This is the middle of a fanless servomotor's housing. It holds the steel stator stack and carries off its heat. Datum: its front face.

- Stack: 145.2 outside, from 11.5 to 71.5, put in from the rear. It must stay tight at 100 °C against 51 Nm.
- Front shield: spigot 143 x 5. Rear housing: spigot 146 x 5, meeting the shell at 77. Both have O-rings of 1.5 mm cord and must run true to the stack's bore.
- Four M6 tie screws pass through at (±70.5, ±40).
- A 4 x 8 pin from below clocks the stack at mid-length.
- The motor's four M10 flange screws, at 45° on a 165 circle with 16 mm heads, must draw back to 23.
- Outside: within 155 mm square.
- Dusty, hosed-down halls at up to 40 °C. 2,000 motors a year.

The section is the same along the whole length and aluminium conducts well, so the shell is sawn from a 6063 extrusion. The tie screws' 7 mm holes come with the profile and need no drilling.

The seat is bored to 145, 0.2 mm tight. At 100 °C aluminium outgrows steel by 0.13 mm, so 0.07 remains. With a 4 mm wall that presses with 69,000 × 0.07 / 145 × 4 / 72.5 = 1.8 MPa and holds several hundred Nm. A 142 mm shoulder stops the stack in front, and the 146 mm rear register lets it in.

Shrinking widens the ends, so both registers are bored last, true to the stack. Their mouths slope at 20° so that the O-rings aren't cut.

The outside is a 153 mm round with four flat lobes 96 wide. Four scoops of 10 mm radius free the flange screws. Their straight part runs to 22. If it ended at 19, a head drawn back to 23 would foul the round end by 0.3 mm, even with its edge rounded by 1 mm; at 22 even a sharp edge clears it by 10 - √(9.8² + 1²) = 0.15 mm.

The scoops leave only 1.8 mm of wall over the front of the stack, the shell's weakest place. Cold, the full 0.2 mm pulls a 4 mm wall with 69,000 × 0.2 / 145 = 95 MPa, and this one with 95 × 4 / 1.8 = 211 MPa, past the 170 MPa yield of 6063-T6. It gives there, by at most 0.2 × π / 4 = 0.16 mm a scoop, and its grip can't be counted on. The 43 mm of stack behind the scoops still hold 1.8 × π × 145 × 43 × 0.1 × 0.0725 = 256 Nm at a friction of 0.1, against 51.

The part in build123d (millimetres):

```python
"""Stator shell."""

import math
from build123d import *

RING_FIT = 0.03  # the pin's hole is drawn this much under size; ream it to 4 P7, 0.008 to 0.020 under
LEAD = 0.5  # lead-in chamfer
EDGE_BREAK = 0.4  # on the cut edges that a hand meets
SEAL_SLOPE = 20  # ISO 3601-2: the lead-in of a bore that slides over an O-ring
FRAME = 155
LOBE, LOBE_EDGE = 96, 4.5  # the four flat lobes and their chamfers
SHIELD_L = 35
SHELL_L, SHELL_ROUND = 77, 153
SCOOP_AT, SCOOP_R, SCOOP_L = 74.3, 10, 22  # lets the flange screws go in straight, with their heads drawn back to 23
SCALLOP = ((62, 42), (64.5, 34))  # room for the tie screws' key, on the rear housing, encoder ring and rear cover; the shell has none
TIE_AT = (70.5, 40)
TIE_HOLE = 7  # ISO 273 coarse for M6, as the shell's holes stay as extruded
X_SHELL = SHIELD_L
X_REAR = X_SHELL + SHELL_L
SEAM_L = 5
SEAM_MOUTH = 1.5
STATOR_D = 145
STATOR_SHOULDER_D = 142
FRONT_SEAM_D, REAR_SEAM_D = 143, 146  # the shell's registers are bored last, true to the stack's bore, since shrinking the stack in widens the shell
SHEET, SHEETS = 0.5, 120
STACK = SHEET * SHEETS
X_STACK = X_REAR - SEAM_L - 0.5 - STACK  # between the shell's shoulder and the rear housing's spigot
STATOR_PIN = (4, 8)
UP = (Align.CENTER, Align.CENTER, Align.MIN)
DOWN = (Align.CENTER, Align.CENTER, Align.MAX)


def tan(degrees):
    return math.tan(math.radians(degrees))


def polar(r, degrees):
    return r * math.cos(math.radians(degrees)), r * math.sin(math.radians(degrees))


def around(r, count, start=0):
    return [polar(r, start + 360 * k / count) for k in range(count)]


def corners(at):
    return [(at[0], at[1]), (-at[0], at[1]), (-at[0], -at[1]), (at[0], -at[1])]


def half_section(points, blend=0):
    """A closed (radius, z) outline to revolve about Z; blend rounds its corners."""
    with BuildSketch(Plane.XZ) as section:
        Polygon(*points, align=None)
        if blend:
            fillet([v for v in section.vertices() if v.X > 0], blend)
    return section.sketch


def turned(outer, inner=None):
    return half_section(outer + (inner or [(0, outer[0][1]), (0, outer[-1][1])])[::-1])


def drilled(d, depth):
    Cylinder(d / 2, depth, align=DOWN, mode=Mode.SUBTRACT)


def level(z, way=1):
    """The plane at z whose normal points along +Z or -Z."""
    return Plane((0, 0, z), x_dir=(1, 0, 0), z_dir=(0, 0, way))


def faces_at(part, axis, *places):
    """The flat faces that lie square to an axis at these places."""
    return [face for at in places for face in part.faces().filter_by(axis).filter_by_position(axis, at - 0.01, at + 0.01)]


def break_edges(faces):
    chamfer([edge for face in faces for edge in face.outer_wire().edges()], EDGE_BREAK)


def seal_mouth(d, z, way, length=SEAM_MOUTH):
    """The turned line into a bore at z that an O-ring enters."""
    return [(d / 2 + length * tan(SEAL_SLOPE), z), (d / 2, z - way * length)]


def lobed(z, round_d, top, side, scalloped=False):
    """The motor's section: a round with a flat lobe on each side."""
    with BuildSketch(Plane.XY.offset(z)) as outline:
        Circle(round_d / 2)
        Rectangle(top, FRAME)
        Rectangle(FRAME, side)
        chamfer([v for v in outline.vertices() if max(abs(v.X), abs(v.Y)) > FRAME / 2 - 0.1], LOBE_EDGE)
        if scalloped:
            (x0, y0), (x1, y1) = SCALLOP
            for sx, sy in corners((1, 1)):
                points = [(2 * x0 - x1, 2 * y0 - y1), (x1, y1), (FRAME / 2, y1), (FRAME / 2, 2 * y0 - y1)]
                Polygon(*[(sx * x, sy * y) for x, y in points][:: sx * sy], align=None, mode=Mode.SUBTRACT)
    return outline.sketch


SHELL_SHOULDER = X_STACK - X_SHELL
SHELL_FRONT_REGISTER = [*seal_mouth(FRONT_SEAM_D, 0, -1), (FRONT_SEAM_D / 2, SEAM_L)]
SHELL_SEAT = [(STATOR_SHOULDER_D / 2, SEAM_L + LEAD), (STATOR_SHOULDER_D / 2, SHELL_SHOULDER), (STATOR_D / 2, SHELL_SHOULDER), (STATOR_D / 2, SHELL_L - SEAM_L - LEAD)]
SHELL_REAR_REGISTER = [*seal_mouth(REAR_SEAM_D, SHELL_L, 1), (REAR_SEAM_D / 2, SHELL_L - SEAM_L)]
SHELL_BORE = SHELL_FRONT_REGISTER + SHELL_SEAT + SHELL_REAR_REGISTER[::-1]
SHELL_SCOOPS = around(SCOOP_AT + SCOOP_R, 4, 45)
SHELL_VOIDS, SHELL_VOID_D = corners((39.5, 70)), 8
STATOR_PIN_AT = (0, -FRAME / 2, X_STACK + STACK / 2 - X_SHELL)  # flush with the underside

with BuildPart() as shell:
    extrude(lobed(0, SHELL_ROUND, LOBE, LOBE), SHELL_L)
    with Locations(*SHELL_SCOOPS):
        Cylinder(SCOOP_R, SCOOP_L, align=UP, mode=Mode.SUBTRACT)
        with Locations((0, 0, SCOOP_L)):
            Sphere(SCOOP_R, rotation=(0, 90, 0), mode=Mode.SUBTRACT)
    revolve(turned(SHELL_BORE), Axis.Z, mode=Mode.SUBTRACT)
    with Locations(level(SHELL_L)):
        with Locations(*corners(TIE_AT)):
            drilled(TIE_HOLE, SHELL_L)
        with Locations(*SHELL_VOIDS):
            drilled(SHELL_VOID_D, SHELL_L)
    with Locations(Plane(STATOR_PIN_AT, z_dir=(0, -1, 0))):
        drilled(STATOR_PIN[0] - RING_FIT, STATOR_PIN[1])
    break_edges(faces_at(shell, Axis.Z, 0, SHELL_L))

result = shell.part
```
